Behind the two frame plates of a spraying drone, this side piece carries one ledge of a 6.5 kg battery and one rear skid leg, in spray mist; 4,000 are needed a year. With x from the aircraft's middle, y rearward and z from the ground, the lower plate's underside is at z 260 with M4 bolts at x 121, y 35 and 75, both plates end at y 84 and an outboard brace at y 109; the inboard face, at x 101, meets two cross walls on M4 bolts at y 100.5 and 197.5, z 277, 303 and 331, and a battery guide on M4 screws put in from inboard at y 160, z 280 and 340. The leg's bracket sits outboard on M5 bolts at y/z 128/274, 134/310 and 128/346 and pushes up 490 N at x 232 in a hard landing, while the battery's ledge rests at z 357 from y 125 to 175.

The rail has to turn a leg load into the cross walls, so its thickness comes first. 490 N at 127 mm outboard is 62 N·m. Over the 72 mm between the outer bracket bolts that makes 860 N at each, 27.5 mm from the nearer cross wall. Bending across the 97 mm span is about 17 N·m. In a strip 60 mm wide, less its 5.5 mm bolt hole, 4 mm sheet sees 117 MPa; 3 mm would see 207, over the 193 at which 5052-H32 yields.

One laser-cut blank with one bend does the rest. The web stands at x 101 to 105, and its straight top edge at z 357 is the battery's seat. Ahead of y 92 it drops below the plates, where a flange turns outward under the lower plate. The guide's two holes are tapped M4, which gives nearly six turns of thread and needs no nut behind the leg's bracket. Anodising protects it from the spray.

The model, in CadQuery:

```python
"""Left rail."""

import cadquery as cq

ARM_Z = 290
SOCKET_H = 27
PLATE_T = 3
LOWER_TOP = ARM_Z - SOCKET_H
LOWER_Z = LOWER_TOP - PLATE_T
RAIL_X, RAIL_T, RAIL_TOP, RAIL_FLANGE = 101, 4, 357, (16, 84, 129)
RAIL_PLAN = [(16, 250), (16, 247), (31, 219), (228, 240), (228, 290), (205, RAIL_TOP), (92, RAIL_TOP), (92, 250)]
RAIL_BOLTS = [(121, 35), (121, 75)]
MIDDLE_Y = 87.5
REAR_Y = 210.5
BULKHEAD_BOLTS = [(y, z) for y in (MIDDLE_Y + 13, REAR_Y - 13) for z in (ARM_Z - 13, ARM_Z + 13, 331)]
GUSSET_BOLTS = [(128, 274), (134, 310), (128, 346)]
BATTERY_Y = 150
GUIDE_SCREWS = [(10, -30), (10, 30)]

GUIDE_Z = GUSSET_BOLTS[1][1]
RAIL_TAPS = [(BATTERY_Y + y, GUIDE_Z + z) for y, z in GUIDE_SCREWS]

# Folded flange, bent with an inside radius of RAIL_T
flange = (
    cq.Workplane("XZ", origin=(0, RAIL_FLANGE[1], 0))
    .moveTo(RAIL_X, 249)
    .lineTo(RAIL_X, LOWER_Z - 2 * RAIL_T)
    .tangentArcPoint((RAIL_X + 2 * RAIL_T, LOWER_Z), relative=False)
    .lineTo(RAIL_FLANGE[2], LOWER_Z)
    .lineTo(RAIL_FLANGE[2], LOWER_Z - RAIL_T)
    .lineTo(RAIL_X + 2 * RAIL_T, LOWER_Z - RAIL_T)
    .tangentArcPoint((RAIL_X + RAIL_T, LOWER_Z - 2 * RAIL_T), relative=False)
    .lineTo(RAIL_X + RAIL_T, 249)
    .close()
    .extrude(RAIL_FLANGE[1] - RAIL_FLANGE[0])
)
flange_holes = (
    cq.Workplane("XY", origin=(0, 0, LOWER_Z))
    .pushPoints(RAIL_BOLTS)
    .circle(4.5 / 2)
    .extrude(-RAIL_T)
)

# Upright plate and the holes through it
rail = (
    cq.Workplane("YZ", origin=(RAIL_X, 0, 0))
    .polyline(RAIL_PLAN)
    .close()
    .extrude(RAIL_T)
    .union(flange)
    .cut(flange_holes)
)
for points, d in [(BULKHEAD_BOLTS, 4.5), (GUSSET_BOLTS, 5.5), (RAIL_TAPS, 4)]:
    holes = (
        cq.Workplane("YZ", origin=(RAIL_X, 0, 0))
        .pushPoints(points)
        .circle(d / 2)
        .extrude(RAIL_T)
    )
    rail = rail.cut(holes)

result = rail
```
